Under a floor robot's suction housing goes a frame that keeps cables and rugs out, and holds the roller bearings up. The owner takes it off without tools. Datum: robot centre on the floor, X forward, Y left, Z up, mm.
- Housing: lower edge at Z 4.5, X −19 to 50, Y −101 to 85.
- Four ledges, 10 mm wide, at Y ±78, on both long sides. They stand out to X −19.7 and 50.7, and their tops are at Z 12.
- Two rollers, 30 in diameter, with axes at X 0 and 31, Z 15, from Y −93 to 76.5, must reach the floor.
- The bearing carrier rests on it at Y −98 to −93.
- A rubber lip, 4 wide and 165.5 long, is glued underneath, behind the rear roller.
- Keep at least 2 mm above the floor.
- 300,000 a year.

Between the housing and the floor there are 4.5 mm, so the frame is a flat 2 mm plate and its underside is at Z 2.5. Where the rollers pass its upper face they are 21.4 mm wide; the two windows are 23 mm, which leaves 0.8 mm each side. An 8 mm bar remains between them, and a 7.5 mm one at the rear takes the lip. The plate's closed end carries the bearing carrier.

Four springy hooks reach up outside the housing and catch 0.55 mm over the ledges. ABS on ABS has a friction of about 0.6 to 0.75, which locks any face flatter than 31 to 37°. Catching faces that rose 0.35 mm would slope by only about 28°, and a pull might not release them. So they rise 1.1 mm (the fifth figure of `GUARD_HOOK`), which is about 59°; then some 25 N frees the two hooks at one end, and no button is needed. On faces so steep, and with the draft of the ledges, the frame hangs some 0.35 mm lower, with its underside at Z 2.15, which still keeps the 2 mm above the floor. Bending 0.55 mm over 7.5 mm strains a 1.3 mm arm by about 2 %, which ABS bears.

The hooks alone don't hold the frame lengthwise: at 3.6 mm they can slide along the 10 mm ledges, and within 2 mm an end bar would rub on the turning rollers. So both tabs at Y 78 have a lug past each end of their ledge, 3 mm high, 0.2 mm clear of the ledge's end and overlapping it by 0.4 mm in X. The rollers' vanes, which alone reach down into the windows, end 1.5 mm inside the rollers' ends, so after a slide of 0.2 mm they are still 1.5 mm from the nearer end bar.

It is injection moulded. Each hook stands on a tab with a window under its barb; steel reaches through there, so the mould needs no slides.

The part in build123d (millimetres):

```python
"""Roller guard. A frame under the hood; its four hooks catch over the hood's ledges."""

from math import radians, tan
from build123d import *

WALL = 2
DRAFT = 0.6
SHUT_OFF = 3  # the lean of an edge along which a mould's halves shut on each other
ROLLER_XS = (0, 31)
ROLLER_FROM = -93
ROLLER_TO = 76.5
HOOD_REAR = -19
HOOD_FRONT = 50
HOOD_Z = 4.5
HOOD_END = -101
HOOD_OPEN = 85
HOOK_YS = (-78, 78)
HOOK_W = 10  # of a ledge
LEDGE_Z = 12
LEDGE = 0.7


def polygon(points, r=0):
    """A polygon with its corners rounded by r; a third number gives one corner a radius of its own."""
    if sum(a[0] * b[1] - a[1] * b[0] for a, b in zip(points, [*points[1:], points[0]])) < 0:
        points = points[::-1]
    with BuildSketch() as sketch:
        Polygon(*[p[:2] for p in points], align=None)
        for p in points:
            if radius := p[2] if len(p) > 2 else r:
                fillet(sketch.vertices().sort_by_distance((*p[:2], 0))[0], radius)
    return sketch.sketch


def rect(x0, x1, y0, y1, r=0):
    return polygon([(x0, y0), (x1, y0), (x1, y1), (x0, y1)], r)


def pad(outline, z0, z1, draft=DRAFT, on=Plane.XY, mode=Mode.ADD, r=0):
    """Extrudes the outline from height z0 to z1 above the plane; it narrows by the draft on its way, and r rounds the edges of its end."""
    way = on.z_dir * (1 if z1 > z0 else -1)
    solids = [Solid.extrude(on.offset(z0) * face, way * abs(z1 - z0)) for face in outline.faces()]
    if draft:
        neutral = Plane(on.offset(z0).origin, z_dir=way)
        solids = [s.draft([f for f in s.faces() if abs(f.normal_at().dot(way)) < 0.5], neutral, draft) for s in solids]
    if r:
        solids = [s.fillet(r, s.faces().sort_by(Axis((0, 0, 0), way))[-1].edges()) for s in solids]
    add(solids, mode=mode)


def pocket(outline, z0, z1, draft=DRAFT, on=Plane.XY, r=0):
    """Cuts the outline from its mouth at z0 to z1; r rounds the corners of its floor."""
    pad(outline, z0, z1, draft, on, Mode.SUBTRACT, r)


def barb_window(reach, width, arm_t, catch, release, plate_t):
    """x0, x1, y0, y1 on the plate's far face. A hook's arm, and the steel that forms its barb, taper from there."""
    lean = taper(reach + plate_t, SHUT_OFF)
    return -catch - 0.2 - lean, taper(reach + plate_t), -(width + lean) / 2, (width + lean) / 2


def hook(reach, width, arm_t, catch, release, plate_t):
    """It stands on a plate that lies under z = 0, and catches over a ledge that ends at x = -0.1, z = reach; release is the rise of its catching face."""
    under, barb, tip = reach + 0.05, -catch - 0.1, reach + release + 3
    half = barb_window(reach, width, arm_t, catch, release, plate_t)[3]
    with BuildPart() as arm:
        pad(polygon([(taper(reach + plate_t), -plate_t), (arm_t, -plate_t), (arm_t - 0.2, tip), (0.3, tip), (barb, under + release + 0.55), (barb, under + release), (0, under)]), -width, width, 0, SIDE)
        pad(rect(-5, 5, -half, half), -plate_t, tip + 1, SHUT_OFF, mode=Mode.INTERSECT)
    return arm.part


def catches(places, reach, width, arm_t, catch, release, plate_t):
    """Springy hooks on tabs at a plate's edge, each with the window through which its barb is moulded."""
    x0, x1, y0, y1 = barb_window(reach, width, arm_t, catch, release, plate_t)
    for place in places:
        pad(rect(-3, arm_t, -width / 2 - 5, width / 2 + 5), -plate_t, 0, 0, Plane(place))
        pocket(rect(x0 - 0.1, x1, y0 - 0.1, y1 + 0.1), -plate_t, 0, 0, Plane(place))
        add(place * hook(reach, width, arm_t, catch, release, plate_t))


def taper(length, draft=DRAFT):
    """What one wall loses to draft over that length."""
    return length * tan(radians(draft))


SIDE = Plane((0, 0, 0), x_dir=(1, 0, 0), z_dir=(0, -1, 0))  # sketch in x and z; heights run along -y
GUARD_HOOKS = [Pos(x, y, HOOD_Z) * Rot(0, 0, turn) for y in HOOK_YS for x, turn in ((HOOD_REAR - LEDGE - 0.1, 180), (HOOD_FRONT + LEDGE + 0.1, 0))]
GUARD_HOOK = (LEDGE_Z - HOOD_Z, 3.6, 1.3, 0.55, 1.1, WALL)  # the rise of 1.1 lets a pull release it

bottom = HOOD_Z - WALL
with BuildPart() as guard:
    pad(rect(HOOD_REAR, HOOD_FRONT, HOOD_END, HOOD_OPEN, 3), bottom, HOOD_Z, 0)
    pocket(Sketch([rect(x - 11.5, x + 11.5, ROLLER_FROM - 0.2, ROLLER_TO + 0.5) for x in ROLLER_XS]), bottom, HOOD_Z, 0)
    catches(GUARD_HOOKS, *GUARD_HOOK)
    for place in GUARD_HOOKS[2:]:  # at Y 78, a lug past each end of a ledge keeps the frame from sliding
        pad(Sketch([rect(-0.5, 1.2, *sorted((way * (HOOK_W / 2 + 0.2), way * (HOOK_W / 2 + 1.5)))) for way in (1, -1)]), 0, 3, DRAFT, Plane(place))

result = guard.part
```
